Two small worm drives move the robot's camera head. Each wheel is phosphor bronze with 50 teeth, module 1, cut for a right-handed single-start worm at a centre distance of 32 mm.

Along the worm's axis, from the wheel's centre:
- Two 685 bearings (5 × 11 × 5) have their inner faces at ±14. Their inner rings are 6.9 outside.
- On one side a gear with a 5 mm bore sits from 22 to 33. Its M3 set screw is at 30.
- The far bearing's housing leaves room to 20.

The worm runs at up to 1,000 rpm in both directions. A clutch in the wheel slips at 6 N m, so the thread sees at most 240 N along its axis. With the power off the head must stay put, and there is no brake. Greased, sealed; 240 a year.

The centre distance leaves 2 × (32 − 25) = 14 mm for the pitch diameter. One start then gives a lead angle of atan(1/14) = 4.1°. That is below the friction angle of steel on bronze at rest, about 5.7° at 0.1, so a wheel at rest can't drive the worm. The margin is thin: the lock is lost below a friction of about 0.07, and polished, greased flanks can fall to 0.05 when they are shaken. The head may then creep, as when the robot is towed with its power off. This must be tried on a shaken head before the drive is released; if it creeps, the motor needs a brake that closes without power.

It is turned and threaded from 42CrMo4 bar. The thread is induction-hardened and polished, because it slides all its life and should wear neither itself nor the bronze. Both journals are cut in one chucking and ground after hardening, so the thread runs true to them.

The thread is 16 mm over its tips, and tapers off toward 10 mm shoulders. Small collars of 6.6 mm touch only the bearings' inner rings. The 5 mm journals end at 19.5 on the far side and at 33 on the gear's side, where a flat from 27 to 33 takes the set screw.

CAD program (build123d, mm):

```python
"""Worm. Right-handed, one start, hardened and polished, with its journals and a flat for the spur gear"""

from math import acos, pi, radians, sin, tan
from build123d import *

WORM_PITCH_D = 14
WORM_L = 22
SPUR_X = 22
SPUR_W = 5
SPUR_L = 11
BACKLASH = 0.05
CHEEK_X = 14
CUT = Mode.SUBTRACT


def run(points, closed=False):
    """Lines through the points; a third number rounds that corner."""
    spots, marks = [Vector(*p[:2]) for p in points], []
    for k, (p, b) in enumerate(zip(points, spots)):
        if len(p) < 3 or not p[2]:
            marks.append((b,))
            continue
        u, v = (spots[k - 1] - b).normalized(), (spots[(k + 1) % len(spots)] - b).normalized()
        half = acos(u.dot(v)) / 2
        marks.append((b + u * (p[2] / tan(half)), b + (u + v).normalized() * (p[2] / sin(half) - p[2]), b + v * (p[2] / tan(half))))
    edges = []
    for k, mark in enumerate(marks):
        if len(mark) == 3:
            edges.append(Edge.make_three_point_arc(*mark))
        if (closed or k < len(marks) - 1) and (marks[(k + 1) % len(marks)][0] - mark[-1]).length > 1e-6:
            edges.append(Edge.make_line(mark[-1], marks[(k + 1) % len(marks)][0]))
    return edges


def outline(points):
    """A closed sketch that faces +z."""
    clockwise = sum(a[0] * b[1] - a[1] * b[0] for a, b in zip(points, [*points[1:], points[0]])) < 0
    return Face(Wire(run(points[::-1] if clockwise else points, True)))


def frame(x0, y0, x1, y1, r=0):
    return outline([(x0, y0, r), (x1, y0, r), (x1, y1, r), (x0, y1, r)])


def spun(profile):
    revolve(Plane.XZ * outline(profile), Axis.Z)


def slab(sketch, z0, z1, plane=Plane.XY, mode=Mode.ADD):
    extrude(plane.offset(z0) * sketch, z1 - z0, dir=plane.z_dir, mode=mode)


WORM_TIP = WORM_PITCH_D / 2 + 1
WORM_ROOT = WORM_PITCH_D / 2 - 1.25
WORM_GROOVE = pi / 2 + BACKLASH - 2.5 * tan(radians(20))
WORM_HALF = [(WORM_TIP, WORM_L / 2 - 3), (5, WORM_L / 2), (5, CHEEK_X - 1), (3.3, CHEEK_X - 1), (3.3, CHEEK_X), (2.5, CHEEK_X)]
WORM_LONG, WORM_SHORT = [*WORM_HALF, (2.5, SPUR_X + SPUR_L - 0.3), (2.2, SPUR_X + SPUR_L)], [*WORM_HALF, (2.5, CHEEK_X + 5.5)]
WORM_FLAT = 2

flank = lambda r: WORM_GROOVE / 2 + (r - WORM_ROOT) * tan(radians(20))
groove = outline([(WORM_ROOT, -flank(WORM_ROOT)), (WORM_TIP + 0.2, -flank(WORM_TIP + 0.2)), (WORM_TIP + 0.2, flank(WORM_TIP + 0.2)), (WORM_ROOT, flank(WORM_ROOT))])
turn = Solid.sweep(Plane.XZ * groove, Wire([Edge.make_helix(pi, pi, WORM_ROOT)]), is_frenet=True)
with BuildPart() as worm:
    spun([(0, -WORM_SHORT[-1][1]), *((r, -z) for r, z in WORM_SHORT[::-1]), *WORM_LONG, (0, WORM_LONG[-1][1])])
    for k in range(-4, 4):
        add(Pos(0, 0, k * pi) * turn, mode=CUT)
    slab(frame(WORM_FLAT, -3, 3, 3), SPUR_X + SPUR_W, SPUR_X + SPUR_L, mode=CUT)

result = worm.part
```
